A toothed belt on a linear drive has to be tightened to 20 N in each run, finely enough for a technician to hit the value, before its idler is locked. Design the fixed abutment for the adjusting screw.

Datum: the idler's middle position, on the rear face of an aluminium beam 6 mm thick. The idler's axle comes through a slot there and carries a steel spacer, 12 mm in diameter and 10 long, standing on the beam's face. Axle and spacer can shift by 3 mm either way along the beam. They must be pushed outward along the beam, away from the belt's other pulley, square to the axle and level with the spacer's middle.

The beam may be drilled and tapped anywhere beyond 12 mm from the datum on the inner side, but nothing may stand out of its front, where the belt runs 2.5 mm off it. Tools reach it from behind once the machine's back is off. It is dry there. 200 a year.

Two runs at 20 N make 40 N on the idler, a light load, so a piece of sawn aluminium bar will do: 12 mm along the beam, 10 deep and 30 high.

An M4 thread crosses it 5 mm off the beam, level with the middle of the 10 mm spacer, so the screw bears squarely on it. One turn moves the idler 0.7 mm and lengthens the belt's path by 1.4, fine enough to feel the tension build up. The thread is 12 mm long, three diameters, which suits a soft metal that is adjusted again and again.

The block's middle is 20 mm from the datum. Its near face, at 14, stays 5 mm clear of the spacer even when that comes closest.

Two 4.5 mm holes, 9.5 mm above and below the thread, take M4 screws into the beam. They are 16 long, 10 for the block and 6 for the beam, and so end flush with its front, clear of the belt. The push tries to tip the block with 40 x 5 = 200 N mm, which they hold easily.

The model, in build123d:

```python
"""Tension block. Behind the beam; its jack screw pushes the spacer on the idler's axle, and so stretches the belt 1.4 a turn.
The datum, the idler's middle position on the beam's rear face, is at (-560, 146, 99); x runs along the beam to the inner side, y away from its rear face, z up."""

from build123d import *

RIGHT = (1, 0, 0)
FRONT = (0, -1, 0)
SIDES = (-1, 1)
BELOW = (Align.CENTER, Align.CENTER, Align.MAX)
CLEAR = {3: 3.4, 4: 4.5, 5: 5.5}  # ISO 273, medium
WALL_T = 2
WALL_Y = 138
BEAM_Y = WALL_Y + WALL_T
BEAM_T = 6
BEAM_BACK = BEAM_Y + BEAM_T
BELT_Z = 99
IDLER_X = -560
JACK_BLOCK = (12, 10, 30)
JACK_X = IDLER_X + 20
JACK_FIXINGS, JACK_AXIS = [(JACK_X, BEAM_BACK, BELT_Z + s * 9.5) for s in SIDES], (BEAM_BACK + JACK_BLOCK[1] / 2, BELT_Z)


def on(points, way, lift=0):
    """Places at the points, their z along way, lifted along it."""
    return [Plane(Vector(p) + Vector(way) * lift, z_dir=way).location for p in points]


def bore(points, way, d, depth, lift=0):
    """Round holes, sunk from a face that looks along way."""
    with Locations(*on(points, way, lift)):
        Cylinder(d / 2, depth, align=BELOW, mode=Mode.SUBTRACT)


with BuildPart() as jack:
    with Locations((JACK_X, *JACK_AXIS)):
        Box(*JACK_BLOCK)
    bore(JACK_FIXINGS, FRONT, CLEAR[4], JACK_BLOCK[1])
    bore([(JACK_X + JACK_BLOCK[0] / 2, *JACK_AXIS)], RIGHT, 4, JACK_BLOCK[0])

result = jack.part
```
